A fan rotor's steel cup has a floor only 0.8 mm thick, too thin to hold its shaft. Please design the piece that joins them. Heights are from the floor's motor side, positive away from the motor.

- Shaft: hardened steel, ground to 2.99 mm. It enters from the positive side and ends flush at 3.8 mm.
- Floor: a reamed 6 mm hole, from 0 to 0.8 mm.
- Positive side: a plastic boss leaves 8 mm across, up to 4.3 mm.
- Motor side: fastener heads leave 11 mm across. A coil spring, 4.2 mm outside and 3.4 mm inside, pushes here with 3.4 N; its seat must be at −2 mm.

The joint carries 0.02 N·m and 1.5 N of thrust at 16,000 rpm, and must hold the shaft square to the floor. The yearly number is 500,000.

The shaft needs length to stand square, so the bush is 5.8 mm long, from the spring's seat at −2 mm to the shaft's end at 3.8 mm.

I use brass C260, which turns acceptably and rivets without cracking. Bore, spigot and flange are cut in one chucking, so the shaft runs true to the floor.

The flange, 9 mm across and 2 mm thick, bears on the motor side of the floor and gives the spring a flat seat. A 5.98 mm spigot fills the hole. Its shoulder is then riveted over the other side into a head 7 mm across and 0.5 mm thick, inside the 8 mm boss. To fill that head, the shoulder is turned 5.98 mm across and stands 1.02 mm above the floor; the program shows it riveted. The 4.8 mm neck stays clear of the riveting tool.

The bore is 2.97 mm, 0.02 mm under the shaft. That is 0.7% strain, past the brass's yield, so the shaft is pressed in once and not reused. A 0.2 mm chamfer at the neck leads it in.

CAD program (OpenSCAD, mm):

```openscad
// Rotor bush, as riveted. Z runs from the spring's seat, so the floor's motor side is at Z = 2.

$fn = 96;

shaft_d = 2.99;
yoke_t = 0.8;

// holds the shaft, which is pressed in flush
bush_l = 5.8;
bush_flange_d = 9;
bush_flange_t = 2;
bush_d = 6;
bush_neck_d = 4.8;

// the bush's shoulder, riveted over the yoke's floor
rivet_d = 7;
rivet_t = 0.5;
bush_play = 0.02;
bush_chamfer = 0.2;

shaft_fit = 0.02;
spigot_d = bush_d - bush_play;

head_d = rivet_d;
head_t = rivet_t;

bore = (shaft_d - shaft_fit) / 2;
floor_z = bush_flange_t + yoke_t;
edge = bush_chamfer;

rotate_extrude()
    polygon([
        [bore, 0],
        [bush_flange_d / 2, 0],
        [bush_flange_d / 2, bush_flange_t],
        [spigot_d / 2, bush_flange_t],
        [spigot_d / 2, floor_z],
        [head_d / 2, floor_z],
        [head_d / 2, floor_z + head_t],
        [bush_neck_d / 2, floor_z + head_t],
        [bush_neck_d / 2, bush_l],
        [bore + edge, bush_l],
        [bore, bush_l - edge]
    ]);
```
